The free end of an engraver's cross screw, 8 mm in diameter, needs a bearing at the gantry's left upright. Use a 688 ZZ, with two shields: 8 x 16 x 5 mm.

The screw runs left to right, 20 mm ahead of the upright's front face. It ends 11.5 mm outside the upright's outer face and must be free to slide in the bearing, as the motor takes all thrust. What remains is a radial load of under 10 N.

The upright's outer face has a slot for M5 nuts, its centre line 30 mm behind the screw. On the front face two rod supports leave a gap of 13 mm above and below the screw's height. The carriage comes to within 17 mm inboard of the outer face. The part mustn't swing if somebody leans on it. Production is 3,000 a year, for dusty rooms.

With so little load, one M5 screw is enough, provided something else stops the part from turning. A lug does that. It reaches 14 mm inboard along the upright's front face and ends 3 mm short of the carriage. The part is 24 mm high, which leaves 1 mm to each rod support.

It is an ABS moulding made in a plain two-plate mould, since every face but the snap ring's groove can be drafted from the outer one. The arm is 8 mm thick and the head 10.5 mm. Recesses in the outer face leave 3 mm behind the head's and 5 mm under the screw's washer, with a 4 mm rib between them.

The bearing's seat is bored afterwards to 15.92 mm for a light press. The bearing enters from inside, stops on a shoulder 2 mm behind the outer face and is kept by a snap ring in a 17.7 mm groove, which is cut along with the seat. A 9.6 mm hole lets the screw's end pass out.

CAD program (CadQuery, mm):

```python
"""Screw holder."""

import math
import cadquery as cq

PROFILE = 20
M5_CLEAR = 5.5
M5_GRIP = 5  # the plastic under an M5 x 10 and its washer; at 0.8 N m it bears 15 MPa
LEAD_IN = 0.5
PRESS = 0.08  # by which a bored or reamed seat in plastic is smaller than its bush or bearing
EDGE_BREAK = 0.6
SKIN = 3  # over a cored pocket
DRAFT = 1
CORE_DRAFT = 0.6  # of the recesses, the M5 hole and the lug's face on the upright
ROOT = 1  # radius at a pocket's floor
POCKET_CORNER = 1.5
SUPPORT_CENTRE = 20
PLATE_REACH = SUPPORT_CENTRE + PROFILE / 2
BEARING_D, BEARING_W = 16, 5
BEARING_SUNK = 2  # behind the outer face
BEARING_RELIEF = (12.5, 0.6)  # clears the inner ring
SNAP_WIRE = 1.6
SNAP_GROOVE = (17.7, 1.7)  # across, wide
SNAP_AT = BEARING_SUNK + BEARING_W + SNAP_WIRE / 2
SCREW_END_HOLE = 9.6
HOLDER_H = 24
HOLDER_ARM_T = 8
HOLDER_HEAD_T = 10.5
HOLDER_LUG = (14, 3.5)  # rests on the upright's front
HOLDER_RIM = 2.5
HOLDER_RIB = 4


def lean(height, degrees=CORE_DRAFT):
    """How far a drafted face moves aside over its height."""
    return height * math.tan(math.radians(degrees))


def cored(mouth, depth, root=ROOT):
    """The room that a drafted core leaves above the sketch mouth, with a rounded floor."""
    return (
        cq.Workplane("XY")
        .placeSketch(mouth)
        .extrude(depth, taper=CORE_DRAFT)
        .faces(">Z")
        .edges()
        .fillet(root)
    )


def holder_recesses():
    """Two in the outer face, with a rib between them."""
    half = HOLDER_H / 2 - HOLDER_RIM
    wall = HOLDER_H / 2 - 1  # radius of the wall around the bearing
    start = math.sqrt(wall**2 - half**2)
    rib_left, rib_right = SUPPORT_CENTRE - HOLDER_RIB / 2, SUPPORT_CENTRE + HOLDER_RIB / 2
    end = SUPPORT_CENTRE + PROFILE - HOLDER_RIM

    head = (
        cq.Sketch()
        .segment((start, -half), (rib_left, -half))
        .segment((rib_left, half))
        .segment((start, half))
        .arc((wall, 0), (start, -half))
        .assemble()
        .vertices()
        .fillet(POCKET_CORNER)
    )
    arm = (
        cq.Sketch()
        .push([((rib_right + end) / 2, 0)])
        .rect(end - rib_right, 2 * half)
        .reset()
        .vertices()
        .fillet(POCKET_CORNER)
    )
    return cored(head, HOLDER_HEAD_T - SKIN), cored(arm, HOLDER_ARM_T - M5_GRIP)


def bearing_bore():
    """The screw's hole, the bearing's shoulder and seat, and the snap ring's groove."""
    hole_r, relief_r = SCREW_END_HOLE / 2, BEARING_RELIEF[0] / 2
    seat_r, groove_r = (BEARING_D - PRESS) / 2, SNAP_GROOVE[0] / 2
    relief_z = BEARING_SUNK - BEARING_RELIEF[1]
    groove_low, groove_high = SNAP_AT - SNAP_GROOVE[1] / 2, SNAP_AT + SNAP_GROOVE[1] / 2
    return (
        cq.Workplane("XZ")
        .polyline([
            (0, 0),
            (hole_r, 0),
            (hole_r, relief_z),
            (relief_r, relief_z),
            (relief_r, BEARING_SUNK),
            (seat_r, BEARING_SUNK),
            (seat_r, groove_low),
            (groove_r, groove_low),
            (groove_r, groove_high),
            (seat_r, groove_high),
            (seat_r, HOLDER_HEAD_T - LEAD_IN),
            (seat_r + LEAD_IN, HOLDER_HEAD_T),
            (0, HOLDER_HEAD_T),
        ])
        .close()
        .revolve(360, (0, 0, 0), (0, 1, 0))
    )


def screw_holder_body():
    """The screw runs along z, inboard from the part's own outer face at z = 0; the upright's outer face is at z = 8. The arm runs back along x; the sides are drafted from z = 0."""
    reach, (lug, lug_t) = SUPPORT_CENTRE + PROFILE, HOLDER_LUG
    top, stop = HOLDER_ARM_T + lug, SUPPORT_CENTRE - lean(lug)
    side = (
        cq.Workplane("XZ")
        .polyline([
            (-HOLDER_H, 0),
            (reach, 0),
            (reach, HOLDER_ARM_T),
            (SUPPORT_CENTRE, HOLDER_ARM_T),
            (stop, top),
            (stop - lug_t + 2 * lean(lug), top),
            (stop - lug_t, HOLDER_HEAD_T),
            (-HOLDER_H, HOLDER_HEAD_T),
        ])
        .close()
        .extrude(HOLDER_H, both=True)
    )
    holder = (
        cq.Workplane("XY")
        .moveTo(0, -HOLDER_H / 2)
        .lineTo(reach, -HOLDER_H / 2)
        .lineTo(reach, HOLDER_H / 2)
        .lineTo(0, HOLDER_H / 2)
        .threePointArc((-HOLDER_H / 2, 0), (0, -HOLDER_H / 2))
        .close()
        .extrude(top, taper=DRAFT)
        .intersect(side)
        .faces("<Z")
        .edges()
        .chamfer(EDGE_BREAK)
    )
    for recess in holder_recesses():
        holder = holder.cut(recess)

    m5_hole = (
        cq.Workplane("XY", origin=(PLATE_REACH, 0, HOLDER_ARM_T - M5_GRIP))
        .circle(M5_CLEAR / 2)
        .extrude(M5_GRIP, taper=-CORE_DRAFT)
    )
    return holder.cut(m5_hole)


result = screw_holder_body().cut(bearing_bore())
```
